The cover of a micro servo closes the gear room above a seam at height 15 mm (outline 20 × 8.3, X from the middle) and hangs the servo in a model by two 1.6 mm screws at X ±11.7, its mounting face being that seam. It locates on frame walls 7.06 mm across and steadies the tops of two 0.8 mm gear pins, at X 1.15 (top at 22.3, gears up to 20.8, 18 N) and X −3.05 (top at 19.6, gears up to 18.5), each true to 0.04, clears 6.7 mm gears, and carries a 6 × 2 mm ball bearing at X 5.5 from 21.15 to 23.15, above which a 3.75 mm spline leads to a horn turning at 24.35. It also backs two stop lugs on the frame at X 3, takes two 1 mm screws from above at (9.05, ±3.2) and one from below at (−9.05, −3.2) with its tip at 17.6; 200,000 a year, dry use.

I let the roof follow the gears: a shoulder at 19.3 mm, a pip over the short pin, a stepped boss over the long one and a tower to 23.85 over the bearing, 0.5 mm below the horn. One flat roof at tower height would only add mass.

PA6 is moulded with ears 0.7 mm thick at the seam. The pin seats are cored small, then reamed to 0.82 mm in a jig, since our moulding alone misses the 0.04 zone; a funnel at each mouth finds the pin while the cover is lowered blind. The bearing slides in a 6.02 mm bore with 0.1 mm above it, so the screws never squeeze it.

Two ribs hang from the ceiling behind the stop lugs. The lugs' tops are at 18.7 mm, level with the ceiling, and with no gap above their outer corners a lug moulded slightly tall would hold the seam open. So the ceiling steps up by 0.2 mm, to 18.9, over each lug but not over the ribs; the tower's wall stands above those spots, and the corner nearest its edge keeps 0.4 mm of plastic below the shoulder. The tower is scalloped to clear the heads of the upper screws.

CAD program (FreeCAD, mm):

```python
"""Top cover."""

import math
import FreeCAD as App
import Part
from FreeCAD import Vector

OUTPUT_X = 5.5
PIN_A_X = 1.15  # under the stepped boss
PIN_B_X = -3.05  # under the pip
LENGTH, THICK, CORNER_R = 20, 8.3, 0.6
WALL = 0.6
DRAFT = 0.6  # degrees
EDGE_R, SEAM_BREAK = 0.2, 0.08
COVER_SEAM_Z = 15
SHOULDER_Z = 19.3
CEILING_Z = SHOULDER_Z - WALL
ROOM_L, ROOM_W = LENGTH - 2 * WALL, THICK - 2 * WALL
FLOOR_R = 0.15
PILOT_PLAY = 0.02  # a side, between the cover and the frame's lips and stop wall, which keep the gear pins upright
STACK_PLAY = 0.2  # along Z, for what lies between two mouldings
ENTRY, LEAD_IN = 0.3, 0.15  # chamfers on what goes together unseen, and on its thin-walled counterpart
LONG_SCREW_L = 17
SCREW_CLEAR_D = 1.1
SCREW_PILOT_D = 0.8
PILOT_SPARE = 0.6
POST_R = 1.05  # plastic round each screw
UPPER_SCREWS = [(9.05, -3.2), (9.05, 3.2)]
CORNER_SCREW = (-9.05, -3.2)
SCREW_SEAT_Z = 0.6
EAR_SPAN, EAR_T, EAR_END_R = 27.4, 0.7, 5.5
EAR_HOLE_D, EAR_HOLE_PITCH = 1.8, 23.4  # for 1.6 mm tapping screws in the helicopter's frame
EJECTOR_D, EJECTOR_DEEP, EJECTOR_GRID = 1.6, 0.1, (21, 4)
TOWER_R, TOWER_Z, TOWER_EDGE_R = 4.3, 23.85, 0.3
SCALLOP_R, SCALLOP_BLEND_R = 0.85, 1
BOSS_R, BOSS_Z = 2.3, 21.85
CREST_W, CREST_X, CREST_Z = 2.3, 0.5, 23
PIP_D, PIP_Z, PIP_EDGE_R = 1.9, 20.35, 0.4
CREST_NIB_D, CREST_NIB_H = 0.6, 0.08
GEAR_ROOM_R, PINION_ROOM_R = ROOM_W / 2, 1.7
SHAFT_HOLE_D = 4.1
DECK_LOW_Z = 13.3
PAD_R = 1
STOP_BUTTRESS_X = 3
STOP_RIB_L, STOP_RIB_H = 1.2, 1.6  # in the cover, behind each buttress
STOP_RELIEF_W = 6.9  # across the ceiling's relief over both buttresses, which so stays under the tower's wall
WHEEL = (0.2, 32, -0.35)
PIN_TOP_D = 0.82
PIN_FUNNEL = 0.25
PIN_A_L, PIN_A_Z, PIN_B_L, PIN_B_Z = 8.4, 13.9, 6.3, DECK_LOW_Z
END_PLAY = STACK_PLAY / 2  # over each gear, each pin and the output's bearing
FIRST_GEAR_L = 1.9
GEAR_L = 2.1
LAST_GEAR_L = 3.3
GEAR_1_Z, GEAR_2_Z = 14.4, 15.3
GEAR_3_Z, GEAR_4_Z = GEAR_1_Z + FIRST_GEAR_L + END_PLAY, GEAR_2_Z + GEAR_L + END_PLAY
BEARING_D = 6
BEARING_W = 2
BEARING_SEAT_Z, BEARING_PLAY = TOWER_Z - WALL - BEARING_W, 0.02  # it slides into the cover, which so never loads the output
SLOPE = math.tan(math.radians(DRAFT))
COVER_SEATS = [(PIN_A_X, PIN_TOP_D, GEAR_4_Z + LAST_GEAR_L + END_PLAY, PIN_A_Z + PIN_A_L + END_PLAY),
               (PIN_B_X, PIN_TOP_D, GEAR_3_Z + GEAR_L + END_PLAY, PIN_B_Z + PIN_B_L + END_PLAY)]


def tip_d(gear):
    module, teeth, shift = gear
    return module * (teeth + 2 + 2 * shift)


def outline(*corners):
    """A closed wire of sharp corners (x, y) and arcs (x, y, radius, from, to), joined by straight lines."""
    paths = []
    for x, y, *arc in corners:
        if arc:
            r, a0, a1 = arc
            angles = [math.radians(a) for a in (a0, (a0 + a1) / 2, a1)]
            paths.append([Vector(x + r * math.cos(a), y + r * math.sin(a), 0) for a in angles])
        else:
            paths.append([Vector(x, y, 0)])
    edges = []
    for path, following in zip(paths, paths[1:] + paths[:1]):
        if len(path) == 3:
            edges.append(Part.Arc(*path).toShape())
        if path[-1].distanceToPoint(following[0]) > 1e-6:
            edges.append(Part.LineSegment(path[-1], following[0]).toShape())
    return Part.Wire(edges)


def rounded(prism, z, edge):
    """Rounds the edges of the prism's flat end at a level."""
    if not edge:
        return prism
    return prism.makeFillet(edge, [e for e in prism.Edges if abs(e.CenterOfMass.z - z) < 1e-4])


def drafted(plan, start, end, edge=0):
    """Extrudes a plan from one level to another, up or down, narrowing by the mould's draft, and rounds the far end's edge."""
    near = plan(0).translated(Vector(0, 0, start))
    far = plan(abs(end - start) * SLOPE).translated(Vector(0, 0, end))
    return rounded(Part.makeLoft([near, far], True, True), end, edge)


def drafted_disc(x, radius, start, end, edge=0):
    """The same for a disc, upwards."""
    height = end - start
    return rounded(Part.makeCone(radius, radius - height * SLOPE, height, Vector(x, 0, start)), end, edge)


def funnel(x, z, d, size):
    """A lead-in to cut at the mouth of a round hole that runs up from there."""
    return Part.makeCone(d / 2 + size, d / 2 - size, 2 * size, Vector(x, 0, z))


def between(x0, x1, y0, y1):
    def plan(inset):
        return outline((x0 + inset, y0 + inset), (x1 - inset, y0 + inset),
                       (x1 - inset, y1 - inset), (x0 + inset, y1 - inset))
    return plan


def case_plan(inset):
    x, y, r = LENGTH / 2 - CORNER_R, THICK / 2 - CORNER_R, CORNER_R - inset
    return outline((x, y, r, 0, 90), (-x, y, r, 90, 180), (-x, -y, r, 180, 270), (x, -y, r, 270, 360))


def gear_room_plan(inset):
    """The room over the deck: round about the output, so that the stop wall pilots the cover."""
    x, y = -ROOM_L / 2 + inset, ROOM_W / 2 - inset
    # The plastic round the corner screw, joined fully to the walls next to it
    post_x, post_y = CORNER_SCREW[0] + POST_R, CORNER_SCREW[1] + POST_R
    return outline((x, post_y + inset),
                   (post_x - WALL, post_y - WALL, WALL + inset, 90, 0),
                   (post_x + inset, -y),
                   (OUTPUT_X, 0, y, -90, 90),
                   (x, y))


def tower_plan(inset):
    """Round, flush with the broad sides, and scalloped for the heads of the upper screws."""
    screw_x, screw_y = UPPER_SCREWS[1]
    reach = math.hypot(screw_x - OUTPUT_X, screw_y)
    heading = math.degrees(math.atan2(screw_y, screw_x - OUTPUT_X))
    # Blends between the scallop and the tower
    blend_reach, blend_gap = TOWER_R - SCALLOP_BLEND_R, SCALLOP_R + SCALLOP_BLEND_R
    spread = math.acos((blend_reach ** 2 + reach ** 2 - blend_gap ** 2) / (2 * blend_reach * reach))
    turn = math.degrees(math.asin(blend_reach * math.sin(spread) / blend_gap))
    a0, a1 = heading - math.degrees(spread), heading + math.degrees(spread)
    x0, y0 = OUTPUT_X + blend_reach * math.cos(math.radians(a0)), blend_reach * math.sin(math.radians(a0))
    x1, y1 = OUTPUT_X + blend_reach * math.cos(math.radians(a1)), blend_reach * math.sin(math.radians(a1))
    # Blends between the tower and its flats
    flat_r = 2 * SCALLOP_BLEND_R
    flat_y = THICK / 2 - flat_r
    flat_x = math.sqrt((TOWER_R - flat_r) ** 2 - flat_y ** 2)
    flat_a = math.degrees(math.atan2(flat_y, flat_x))
    upper = [(x0, y0, SCALLOP_BLEND_R - inset, a0, heading + turn),
             (screw_x, screw_y, SCALLOP_R + inset, heading + turn + 180, heading - turn + 180),
             (x1, y1, SCALLOP_BLEND_R - inset, heading - turn, a1),
             (OUTPUT_X, 0, TOWER_R - inset, a1, flat_a),
             (OUTPUT_X + flat_x, flat_y, flat_r - inset, flat_a, 90),
             (OUTPUT_X - flat_x, flat_y, flat_r - inset, 90, 180 - flat_a)]
    lower = [(x, -y, r, -end, -start) for x, y, r, start, end in reversed(upper)]
    return outline((OUTPUT_X, 0, TOWER_R - inset, -a0, a0), *upper,
                   (OUTPUT_X, 0, TOWER_R - inset, 180 - flat_a, 180 + flat_a), *lower)


def crest_plan(inset):
    r = CREST_W / 2 - inset
    return outline((CREST_X, 0, r, 90, 270), (OUTPUT_X - inset, -r), (OUTPUT_X - inset, r))


ear_sides = drafted(between(-(EAR_SPAN + 1) / 2, (EAR_SPAN + 1) / 2, -THICK / 2, THICK / 2), COVER_SEAM_Z, COVER_SEAM_Z + EAR_T)
ears = [drafted_disc(x, EAR_END_R, COVER_SEAM_Z, COVER_SEAM_Z + EAR_T).common(ear_sides)
        for x in (EAR_END_R - EAR_SPAN / 2, EAR_SPAN / 2 - EAR_END_R)]
cover = drafted(case_plan, COVER_SEAM_Z, SHOULDER_Z, EDGE_R)
for part in ears + [
    drafted(tower_plan, COVER_SEAM_Z, TOWER_Z, TOWER_EDGE_R),
    drafted_disc(PIN_A_X, BOSS_R, COVER_SEAM_Z, BOSS_Z, EDGE_R),
    drafted(crest_plan, COVER_SEAM_Z, CREST_Z, EDGE_R / 2),
    drafted_disc(PIN_B_X, PIP_D / 2, COVER_SEAM_Z, PIP_Z, PIP_EDGE_R),
    Part.makeCylinder(CREST_NIB_D / 2, CREST_NIB_H, Vector(CREST_X - CREST_NIB_D / 2, 0, CREST_Z)),
]:
    cover = cover.fuse(part).removeSplitter()
for side in (-1, 1):
    x = side * EAR_HOLE_PITCH / 2
    cover = cover.cut(Part.makeCylinder(EAR_HOLE_D / 2, EAR_T, Vector(x, 0, COVER_SEAM_Z)))
    cover = cover.cut(funnel(x, COVER_SEAM_Z, EAR_HOLE_D, SEAM_BREAK))
    for y in (-EJECTOR_GRID[1] / 2, EJECTOR_GRID[1] / 2):
        cover = cover.cut(Part.makeCylinder(EJECTOR_D / 2, EJECTOR_DEEP, Vector(side * EJECTOR_GRID[0] / 2, y, COVER_SEAM_Z)))

# Rooms for the gears, the bearing's seat and the gear pins' upper seats
for room in (
    drafted(gear_room_plan, COVER_SEAM_Z, CEILING_Z, FLOOR_R),
    drafted_disc(OUTPUT_X, GEAR_ROOM_R, COVER_SEAM_Z, BEARING_SEAT_Z, FLOOR_R),
    drafted_disc(PIN_A_X, PINION_ROOM_R, CEILING_Z, BEARING_SEAT_Z),
):
    cover = cover.cut(room).removeSplitter()
seam = max((f for f in cover.Faces if abs(f.CenterOfMass.z - COVER_SEAM_Z) < 1e-4), key=lambda f: f.Area)
mouth_wire = sorted(seam.Wires, key=lambda w: w.Length)[-2]  # the longest but the outer one
cover = cover.makeChamfer(LEAD_IN, mouth_wire.Edges)

# The ceiling steps up over the stop wall's buttresses, so that a tall one cannot hold the seam open
relief = between(STOP_BUTTRESS_X - PILOT_PLAY, OUTPUT_X, -STOP_RELIEF_W / 2, STOP_RELIEF_W / 2)
cover = cover.cut(drafted(relief, COVER_SEAM_Z, CEILING_Z + STACK_PLAY)).removeSplitter()

# Two ribs back the stop wall's buttresses, and keep them off the last wheel when the horn is forced
back_x = STOP_BUTTRESS_X + (CEILING_Z - COVER_SEAM_Z) * SLOPE - PILOT_PLAY
rib_z = CEILING_Z - STOP_RIB_H
wheel_room_r = tip_d(WHEEL) / 2 + STACK_PLAY
ribs = drafted(between(back_x - STOP_RIB_L, back_x, -(THICK - WALL) / 2, (THICK - WALL) / 2), CEILING_Z, rib_z)
ribs = ribs.cut(Part.makeCone(wheel_room_r + STOP_RIB_H * SLOPE, wheel_room_r, STOP_RIB_H, Vector(PIN_A_X, 0, rib_z)))
ribs = ribs.makeChamfer(LEAD_IN, [e for e in ribs.Edges
                                  if abs(e.CenterOfMass.z - rib_z) < 1e-4 and e.CenterOfMass.x > back_x - 0.1])
cover = cover.fuse(ribs).removeSplitter()

for hole in (
    Part.makeCylinder((BEARING_D + BEARING_PLAY) / 2, BEARING_W, Vector(OUTPUT_X, 0, BEARING_SEAT_Z)),
    Part.makeCylinder(SHAFT_HOLE_D / 2, TOWER_Z - BEARING_SEAT_Z, Vector(OUTPUT_X, 0, BEARING_SEAT_Z)),
    funnel(OUTPUT_X, BEARING_SEAT_Z, BEARING_D + BEARING_PLAY, ENTRY),
    funnel(OUTPUT_X, BEARING_SEAT_Z + BEARING_W, SHAFT_HOLE_D, LEAD_IN),
):
    cover = cover.cut(hole).removeSplitter()
for (x, d, mouth, end), ceiling in zip(COVER_SEATS, (BEARING_SEAT_Z, CEILING_Z)):
    cover = cover.fuse(Part.makeCylinder(PAD_R, ceiling - mouth, Vector(x, 0, mouth))).removeSplitter()
    cover = cover.cut(Part.makeCylinder(d / 2, end - mouth, Vector(x, 0, mouth)))
    cover = cover.cut(funnel(x, mouth, d, PIN_FUNNEL))
for x, y in UPPER_SCREWS:
    cover = cover.cut(Part.makeCylinder(SCREW_CLEAR_D / 2, SHOULDER_Z - COVER_SEAM_Z, Vector(x, y, COVER_SEAM_Z)))
cover = cover.cut(Part.makeCylinder(SCREW_PILOT_D / 2, SCREW_SEAT_Z + LONG_SCREW_L + PILOT_SPARE - COVER_SEAM_Z,
                                    Vector(*CORNER_SCREW, COVER_SEAM_Z)))

result = cover.removeSplitter()
Part.show(result)
```
